Two terminal boxes and the fixed cables of a robot track lie in the middle 3 m of its bed. Design the channel that holds them. It lies on a sheet-metal floor over cross ties.

All positions are from its middle. The ties are 80 mm wide, 428 and 1,284 mm to either side, each with two M5 threads 40 mm apart across the channel. A box, 132 mm wide and 460 long, is centred over each inner tie and uses the same threads. Its sockets point down, in two areas of 114 x 101 mm, centred 115 mm before and behind the tie's middle, and the plugs must be reachable from below, where the floor has a window of 116 x 110 mm under each area. A cable clamp, 132 mm wide, sits on each outer tie with M5 screws 116 mm apart.

Neighbouring channels begin 1,542 mm from the middle. Earth it through its screws. One per track, 30 a year.

With only thirty a year, I fold it from 1.9 mm DC01 cut by laser. The boxes and clamps set the width: 148 mm outside leaves 144 inside, 6 mm to spare on each side of a 132 mm box. The walls are 64 mm high, with their top corners rounded to 12 mm so that they don't catch cables or hands.

The length of 2,996 mm stops 44 mm short of each neighbour.

Four windows of 116 x 110 mm let the sockets through. Each starts 60 mm from a tie's middle, 20 mm clear of the tie's edge, so a plug can be pushed on from below. The 5.5 mm holes follow the ties' threads, and box, trough and tie share the same screws.

Powder coat covers the rest, but the metal round the screw holes stays bare to earth it.

CAD program (FreeCAD, mm):

```python
"""Chain trough. The middle length, with the cable clamps and terminal boxes."""

import FreeCAD as App
import Part
from FreeCAD import Vector

T2 = 1.9
BEND_R = {T2: 4}
CLEAR = {5: 5.5}
SECTION = 3000
BRACKET_PITCH = 856
STATIONS = [k * BRACKET_PITCH for k in (-1.5, -0.5, 0.5, 1.5)]  # from a section's middle
TRAY_L = SECTION - 4
TROUGH_W = 148
TROUGH_H = 64
TRAY_SCREWS = 40
END_SLOT_Y, END_SLOT_Z, END_SLOT = 30, (20, 48), (20, 7)
SOCKET_Y, SOCKET_WINDOW = 115, (116, 110)
CLAMP_HOLES = 116


def grid(across, along, x=0, y=0):
    """The corners of a rectangular hole pattern; a zero side gives a pair."""
    return sorted({(x + i * across / 2, y + j * along / 2) for i in (-1, 1) for j in (-1, 1)})


TIE_SCREWS = [p for y in STATIONS for p in grid(TRAY_SCREWS, 0, y=y)]
TIE_CLAMP_SCREWS = grid(CLAMP_HOLES, 2 * STATIONS[-1])
SOCKET_WINDOWS = [p for y in STATIONS[1:3] for p in grid(0, 2 * SOCKET_Y, y=y)]


def bent_block(inset, radius):
    """A block of the trough's length, inset from its outside, with the bends along its bottom."""
    width = TROUGH_W - 2 * inset
    block = Part.makeBox(width, TRAY_L, TROUGH_H - inset, Vector(-width / 2, -TRAY_L / 2, inset))
    bends = [e for e in block.Edges
             if abs(e.Length - TRAY_L) < 0.01 and abs(e.CenterOfMass.z - inset) < 0.01]
    return block.makeFillet(radius, bends)


def window(x, y):
    """A cutter for a window with rounded corners in the bottom."""
    across, along = SOCKET_WINDOW
    height = T2 + 2
    box = Part.makeBox(across, along, height, Vector(x - across / 2, y - along / 2, -1))
    corners = [e for e in box.Edges if abs(e.Length - height) < 0.01]
    return box.makeFillet(5, corners)


def end_slot(y, z):
    """A cutter for a slot through both walls."""
    length, width = END_SLOT
    x = -TROUGH_W / 2 - 1
    r = width / 2
    s = length / 2 - r
    a, b = Vector(x, y - s, z - r), Vector(x, y + s, z - r)
    c, d = Vector(x, y + s, z + r), Vector(x, y - s, z + r)
    outline = Part.Wire([
        Part.LineSegment(a, b).toShape(),
        Part.Arc(b, Vector(x, y + s + r, z), c).toShape(),
        Part.LineSegment(c, d).toShape(),
        Part.Arc(d, Vector(x, y - s - r, z), a).toShape(),
    ])
    return Part.Face(outline).extrude(Vector(TROUGH_W + 2, 0, 0))


def trough(screws, windows=()):
    """A folded channel of a section's length, screwed to the ties, with slots at its ends."""
    part = bent_block(0, BEND_R[T2] + T2).cut(bent_block(T2, BEND_R[T2]))
    cutters = [Part.makeCylinder(CLEAR[5] / 2, T2 + 2, Vector(x, y, -1)) for x, y in screws]
    cutters += [window(x, y) for x, y in windows]  # for the terminal boxes' sockets
    cutters += [end_slot(y, z) for z in END_SLOT_Z
                for y in (-TRAY_L / 2 + END_SLOT_Y, TRAY_L / 2 - END_SLOT_Y)]
    part = part.cut(cutters).removeSplitter()
    top_corners = [e for e in part.Edges
                   if abs(e.CenterOfMass.z - TROUGH_H) < 0.01 and abs(e.Length - T2) < 0.01]
    return part.makeFillet(12, top_corners)


result = trough(TIE_SCREWS + TIE_CLAMP_SCREWS, windows=SOCKET_WINDOWS)
Part.show(result)
```
